For 100,000 starter solenoids a year, we need a live tab, 6.3 x 0.8 mm to ISO 8092-1, that feeds an accessory from the battery's M8 stud. It lies flat on another terminal, 0.8 mm thick, whose own tab points the same way with its upper face 4.5 mm below this part's underside. Sleeved receptacles need 7.5 mm between the tabs. Above it come a spring washer, 13.2 mm across and 1.6 mm thick, and a nut 13 mm across flats. A plastic wall stands 7 mm behind the stud's axis. Pushing the receptacle on takes 80 N, toward the stud. The tip may lie up to 26 mm from the stud, in an engine bay.

The tab must rise at least 3 mm to make room for both receptacles. I crank it up 3.9 mm, which leaves 8.4 mm between the tabs. An 80 degree crank takes little length, so it can stand 9.5 mm from the stud, nearly 2 mm clear of the nut's corners, and the tip ends at 22.6 mm.

80 N on the 3.9 mm step bends the first knee with 312 N mm. A strip only 6.3 mm wide would reach about 465 MPa. At 11 mm wide it sees 266 MPa, so I keep that width right up to the tab. The shoulders where it narrows, 7.9 mm from the tip, also stop the receptacle.

The eye is 13 mm square round an 8.3 mm hole, and its back edge meets the wall before it can turn far. Tinned C260 brass, stamped and bent in a progressive die, takes the 1 mm radii without cracking. A 1.8 mm hole takes the receptacle's catch.

CAD program (FreeCAD, mm):

```python
"""Narrow blade."""

import FreeCAD as App
import Part
from FreeCAD import Vector
from math import cos, radians, sin, tan

STUD_HOLE = 8.3
BLADE_T, BLADE_BEND_R = 0.8, 1
TAB_W = 6.3
TAB_L = 7.9
TAB_HOLE = 1.8
TAB_HOLE_BACK = 3.6
EYE_W, NARROW_W = 13, 11  # wide through the cranks, which bear the push on a receptacle
NARROW_JOG, NARROW_REACH = (9.5, 3.9, 80), 22.6  # jog: from the stud, offset, angle


def both_sides(half):
    """An outline that is symmetric about y, from its right half."""
    return half + [(-x, *rest) for x, *rest in reversed(half)]


def jog(start, offset, angle, reach):
    """A cranked strip, drawn from the side and wider than the blade."""
    setback = (BLADE_BEND_R + BLADE_T / 2) * tan(radians(angle / 2))
    first = start - setback
    last = start + offset / tan(radians(angle)) + setback
    inner, outer = BLADE_BEND_R, BLADE_BEND_R + BLADE_T

    def point(y, z):
        return Vector(-EYE_W, y, z)

    def lower(radius, turn):
        a = radians(turn)
        return point(first + radius * sin(a), outer - radius * cos(a))

    def upper(radius, turn):
        a = radians(turn)
        return point(last - radius * sin(a), offset - inner + radius * cos(a))

    near_bottom, near_top = point(-EYE_W, 0), point(-EYE_W, BLADE_T)
    far_bottom, far_top = point(reach + 1, offset), point(reach + 1, offset + BLADE_T)
    curves = [
        Part.LineSegment(near_bottom, lower(outer, 0)),
        Part.Arc(lower(outer, 0), lower(outer, angle / 2), lower(outer, angle)),
        Part.LineSegment(lower(outer, angle), upper(inner, angle)),
        Part.Arc(upper(inner, angle), upper(inner, angle / 2), upper(inner, 0)),
        Part.LineSegment(upper(inner, 0), far_bottom),
        Part.LineSegment(far_bottom, far_top),
        Part.LineSegment(far_top, upper(outer, 0)),
        Part.Arc(upper(outer, 0), upper(outer, angle / 2), upper(outer, angle)),
        Part.LineSegment(upper(outer, angle), lower(inner, angle)),
        Part.Arc(lower(inner, angle), lower(inner, angle / 2), lower(inner, 0)),
        Part.LineSegment(lower(inner, 0), near_top),
        Part.LineSegment(near_top, near_bottom),
    ]
    profile = Part.Wire([curve.toShape() for curve in curves])
    return Part.Face(profile).extrude(Vector(2 * EYE_W, 0, 0))


def tab(tip, shank):
    """Half of a 6.3 tab, from its shoulder to its tip."""
    # The tip's lead-in, coined in the die, is left undrawn
    return [(shank / 2, tip - TAB_L, 0.4), (TAB_W / 2, tip - TAB_L, 0.4), (TAB_W / 2, tip, 0.8)]


def eye(width, start, end):
    """Half of the square eye that a stud's nut clamps, tapering to a shank from start to end."""
    return [(EYE_W / 2, -EYE_W / 2, 1.5), (EYE_W / 2, start, 1), (width / 2, end, 1)]


corners = both_sides(eye(NARROW_W, 5.5, 7.5) + tab(NARROW_REACH, NARROW_W))
height = NARROW_JOG[1] + BLADE_T

# The blade's outline from above, with its corners rounded
points = [Vector(x, y, 0) for x, y, _ in corners]
outline = Part.Face(Part.makePolygon(points + points[:1])).extrude(Vector(0, 0, height))
for x, y, radius in corners:
    middle = Vector(x, y, height / 2)
    edges = [e for e in outline.Edges if e.CenterOfMass.distanceToPoint(middle) < 0.001]
    outline = outline.makeFillet(radius, edges)

stud_hole = Part.makeCylinder(STUD_HOLE / 2, height + 2, Vector(0, 0, -1))
tab_hole = Part.makeCylinder(TAB_HOLE / 2, height + 2, Vector(0, NARROW_REACH - TAB_HOLE_BACK, -1))
outline = outline.cut(stud_hole).cut(tab_hole)

result = jog(*NARROW_JOG, NARROW_REACH).common(outline)
Part.show(result)
```
